A safety scanner at the corner of a driverless truck stands on one of these pieces and is roofed by a second, identical one, so 600 are needed a year. Measured from the scanner's upright axis, both are carried by a 150 mm wide web whose front face is 153.7 mm behind; the scanner is 92 mm across and 108 mm high, in a 117 mm gap between the two pieces, and is held by two M6 screws from below, 28 mm to the left and right of the axis. Each piece must shield the scanner against knocks from front and sides, take a 500 N footstep at its tip, and reach no more than 100 mm outward from the axis.

Knocks should meet steel before they meet the scanner. The plate is therefore 150 mm wide and ends 75 mm ahead of the axis, which puts its rim 29 mm outside the scanner. The end is rounded to a 74 mm radius, so it slides off what it touches and has no corner to catch.

It is laser cut from 6.35 mm S355 and welded to the web. A footstep at the tip gives 500 N x 229 mm = 114 N m at the weld, or 113 MPa. The tip of the plate itself bends about 3 mm, and 9 mm is free above the scanner.

Two 6.6 mm holes take the scanner's screws. The roof has them too, unused, so that one cut part serves both places.

CAD program (CadQuery, mm):

```python
"""Guard plate. The origin lies on the underside's level, midway across the web's rear face;
the scanner's axis stands at y = -160, and -y points outward."""

import cadquery as cq

T_PAD = 6.35
CLEARANCE = {3: 3.4, 4: 4.5, 5: 5.5, 6: 6.6, 8: 9, 10: 11, 12: 13.5, 16: 17.5, 20: 22}  # ISO 273 medium
SIDES = (-1, 1)  # left, right
CORNER_R = 75
CORNER_REACH = 160
SCANNER_OUT = CORNER_REACH
SCANNER_PITCH = 56

SCANNER_FEET = [(s * SCANNER_PITCH / 2, -SCANNER_OUT) for s in SIDES]


def make_guard_plate():
    tip = -CORNER_REACH - CORNER_R
    return (
        cq.Workplane("XY", origin=(0, tip, 0))
        .box(2 * CORNER_R, -T_PAD - tip, T_PAD, centered=(True, False, False))
        .faces("<Y")
        .edges("|Z")
        .fillet(CORNER_R - 1)
        .faces(">Z")
        .workplane(origin=(0, 0, 0))
        .pushPoints(SCANNER_FEET)
        .hole(CLEARANCE[6])
    )


result = make_guard_plate()
```
